- Job: the hole plate of a small rack, under a loaded deck of 96 pipette tips.
- Datum: centre of the plate, with heights from the bench.
- Below: steps and three pillars, all at 68 mm. The steps leave 118.5 x 80.5 mm open between them. The pillars are crosses at x = 0 and ±27 mm on the long centre line, with arms 8.8 x 0.8 mm.
- Around: a tub 121.7 x 83.7 mm inside, corner radius 2.9 mm.
- Above: a flat deck, 119 x 81 mm, which must lie at 72 mm.
- Through it: tips on a 9 mm grid, 12 x 8, centred. They are 6.9 mm across at the top face and 6.7 mm at the underside.
- Load: 100 N on any row of eight, across the short way.
- Autoclave at 121 °C. Quantity: 300,000 a year.

The supports and the deck fix the thickness at 4 mm, so what remains is how to fill and cool such a plate evenly. I mould it in polypropylene, which stands the autoclave, with the 96 pins on the core and a gate on a long edge.

The outline is 121 x 83 mm, about 0.4 mm clear of the tub a side. Corners clipped by 6.5 mm stay away from its rounded corners. The holes are 7.4 mm at the underside and narrow at 1° to 7.26 mm at the top, still 0.18 mm clear of a centred tip. That leaves webs of 1.6 mm at the underside, wide enough for the pillars' 0.8 mm arms to bear on.

Between the outer holes and the long edges the plate would be a solid bar. A slot 2.8 mm wide and 2 mm deep, cored from below, thins it. The 2 mm rim outside the slot rests on the steps, and the top face stays flat for the deck.

The model, in CadQuery:

```python
"""Tray, modelled upside down: z = 0 is its top face, 72 mm above the bench, and z runs down to the underside."""

import math

import cadquery as cq

grid, columns, rows = 9, 12, 8  # ANSI/SLAS 4 well positions, 99 x 63
pitch = 28
draft, wall = 1, 1.2  # of the mouldings
deck_clip = 6.5
deck_r = 0.8
notch_w, notch_depth, notch_angle = 15, 2.5, 60  # in the short ends, as in the deck on top
held_z = 100  # height above the bench, one pitch over the top face of the plate
flute_top = 66.8
tray_l, tray_w, tray_top = 121, 83, held_z - pitch
tray_t = tray_top - flute_top - wall
tray_hole_d, tray_rim, tray_skin = 7.4, 1.5, 2  # cored from below between its rim and the holes


def deck_outline(length, width):
    x, y = length / 2, width / 2
    mouth = notch_w / 2
    root = mouth - notch_depth / math.tan(math.radians(notch_angle))
    side = [
        (x - deck_clip, -y),
        (x, -y + deck_clip),
        (x, -mouth),
        (x - notch_depth, -root),
        (x - notch_depth, root),
        (x, mouth),
        (x, y - deck_clip),
        (x - deck_clip, y),
    ]
    points = side + [(-px, -py) for px, py in side]
    return cq.Sketch().polygon(points + points[:1]).vertices().fillet(deck_r).reset()


slot_y = (tray_w + rows * grid) / 4 - tray_rim / 2
slot_w = (tray_w - rows * grid) / 2 - tray_rim - wall

tray = (
    cq.Workplane("XY")
    .placeSketch(deck_outline(tray_l, tray_w))
    .extrude(tray_t, taper=draft)
    .faces(">Z")
    .workplane(origin=(0, 0, 0))
    .pushPoints([(0, -slot_y), (0, slot_y)])
    .slot2D((columns - 1) * grid, slot_w)
    .cutBlind(tray_skin - tray_t, taper=draft)
    .faces(">Z")
    .workplane(origin=(0, 0, 0))
    .rarray(grid, grid, columns, rows)
    .circle(tray_hole_d / 2)
    .cutBlind(-tray_t, taper=draft)
)

result = tray
```
